Design the push button for a cat toy. Each toy has two, one for power and one for sound, low on the wall where a paw must not catch them. That makes 200,000 a year.

Distances are along the button's axis, from the seats inside the wall that stop it falling out:
- The wall's outer face is 3.6 mm outward, and the hole through it is 7.4 mm across. The wall leans inward toward its top, by about 11° here; the 3.6 mm is on the button's axis.
- The seats are two upright ribs about 1.4 mm wide, centred 4.6 mm to one side of the axis and 4.9 mm to the other.
- The switch's plunger, 3.5 mm across, has its tip 1.5 mm inward. It moves 0.25 mm at 3.5 N.
- The second button's axis is 13 mm away.

The switch must never be held down by the button at rest. A finger works it, indoors.

The wall and the switch leave 5.1 mm between them, and the button has to fill that without pressing. I make the cap 3.6 mm long, which puts its middle flush with the wall, and the flange 1.2 mm thick. That leaves 0.3 mm of free play before the plunger moves.

The flange is 10.4 mm across. It laps onto both seats and still leaves 2.6 mm to its neighbour. The cap is 7 mm across, with 0.2 mm of room all round, and its outer edge is rounded to 0.5 mm. The face is square to the axis and the wall leans, so the face stands about 0.6 mm proud at the top and lies about 0.5 mm deep at the bottom. The rounding leaves only about 0.2 mm of upright side at the top, too low for a paw to hook.

It is moulded in ABS, parted at the flange, where the gate mark is hidden. A solid cap would sink on its visible face, so a 2.6 mm hole from behind leaves the cap's walls about 2 mm thick. The plunger is wider than the hole and bears on its edge.

The model, in CadQuery:

```python
"""Button."""

import math
import cadquery as cq

WALL = 2.0  # thickness of the cap's end
DRAFT = 0.6  # degrees, on the cap's side
BUTTON_D = 7.0
BUTTON_L = 3.6
BUTTON_FLANGE_D = 10.4
BUTTON_FLANGE_T = 1.2


def tan(angle):
    return math.tan(math.radians(angle))


button = (
    cq.Workplane("XZ")
    .polyline(
        [
            (0, -BUTTON_FLANGE_T),
            (BUTTON_FLANGE_D / 2, -BUTTON_FLANGE_T),
            (BUTTON_FLANGE_D / 2, 0),
            (BUTTON_D / 2, 0),
            (BUTTON_D / 2 - BUTTON_L * tan(DRAFT), BUTTON_L),
            (0, BUTTON_L),
        ]
    )
    .close()
    .revolve(360, (0, 0), (0, 1))
    .faces(">Z")
    .edges()
    .fillet(0.5)
)

pin_hole = (
    cq.Workplane("XY", origin=(0, 0, -BUTTON_FLANGE_T))
    .circle(2.6 / 2)
    .extrude(BUTTON_FLANGE_T + BUTTON_L - WALL)
)

result = button.cut(pin_hole)
```
